A 42 kg compressor stands on the 1.5 mm stainless deck of an ice machine, on four rubber mounts. I need a stiffener under the deck below each front-to-back pair of mounts. Measure y from the cabinet front and z from the bin top that the machine stands on.

The deck's underside is at z 25.5. The M8 mount bolts come down through deck and stiffener at y 404.75 and 595.25, and their nuts are tightened from below with a socket. The base has lips at z 0 that reach back to y 35.5 at the front and forward to y 620.5 at the rear. Nothing may stand below z 0.

Assume that the bin supports the base only at its edges, y 21.5 and 634.5. Each bolt carries 103 N; allow three times that for jolts in transport. It is damp there. We need 3,000 a year.

With supports 613 mm apart, the two bolt loads give a largest moment of 17.3 N·m, at the front bolt. A channel open downward suits this: its web lies flat against the deck, and its legs use the full 25.5 mm of height.

At 40 mm wide and 1.5 mm thick, with the bolt hole taken out, the section modulus is about 474 mm³. That gives 36 MPa at rest and 110 MPa in a jolt, against roughly 210 MPa yield for 304 stainless. I ignore the help of the deck over the channel's length. The same steel as the deck avoids a corrosion couple and can be spot-welded to it.

Those welds are essential. The channel stops 16.5 mm short of each support, so its ends hang from the deck; held by the bolts alone, it would leave the deck bare from the front edge to the front bolt. Put two welds side by side about 10 mm from each end, and more along the web. The rear end carries the most, 161 N at rest and 482 N in a jolt, which two spot welds in 1.5 mm stainless hold easily. The bare deck beyond the ends carries the same load, and the stress above doesn't cover it. The rear welds are 26.5 mm from the support, so a jolt bends the deck there with 12.8 N·m. If that spreads over a strip 93 mm wide, the stress is about 370 MPa: the deck yields, and the channel as drawn misses the jolt load. At rest the same strip sees about 120 MPa, and the one at the front about 100 MPa in a jolt.

The rear end must therefore reach the base's rear flange, whose inner face is at y 633. Run the legs on over the lip, cut away below z 4 to clear it, and bend a tab at the end of each, between z 4 and 22, to be spot-welded to the flange. The legs then hand their load to the flange without bending the deck. This takes two more bends, and the channel still goes in, rear end first. Look at the deck by both ends for a permanent set after a transport trial.

The channel runs from y 38 to 618, so it drops between the base's lips with 2.5 mm free at each end. The inside width of 37 mm takes a socket on an M8 nut. It is a laser-cut blank with two bends and two 9 mm holes.

CAD program (CadQuery, mm):

```python
"""Compressor channel. Under the deck, along a pair of mounts"""

import cadquery as cq

FRAME = 1.5
DECK = 27
COMPRESSOR_AT = (150, 500)
COMPRESSOR_FEET = 190.5
CHANNEL_W, CHANNEL_Y = 40, (38, 618)

MOUNTS = [(0, COMPRESSOR_AT[1] + side * COMPRESSOR_FEET / 2) for side in (-1, 1)]


def block(width, height, radius):
    """A bar along the channel, with its two upper edges rounded."""
    start, end = CHANNEL_Y
    return (
        cq.Workplane("XY", origin=(0, start, 0))
        .box(width, end - start, height, centered=(True, False, False))
        .edges("|Y and >Z")
        .fillet(radius)
    )


top = DECK - FRAME
channel = (
    block(CHANNEL_W, top, 2 * FRAME)
    .cut(block(CHANNEL_W - 2 * FRAME, top - FRAME, FRAME))
    .copyWorkplane(cq.Workplane("XY", origin=(0, 0, top)))
    .pushPoints(MOUNTS)
    .hole(9, 9)
)

result = channel
```
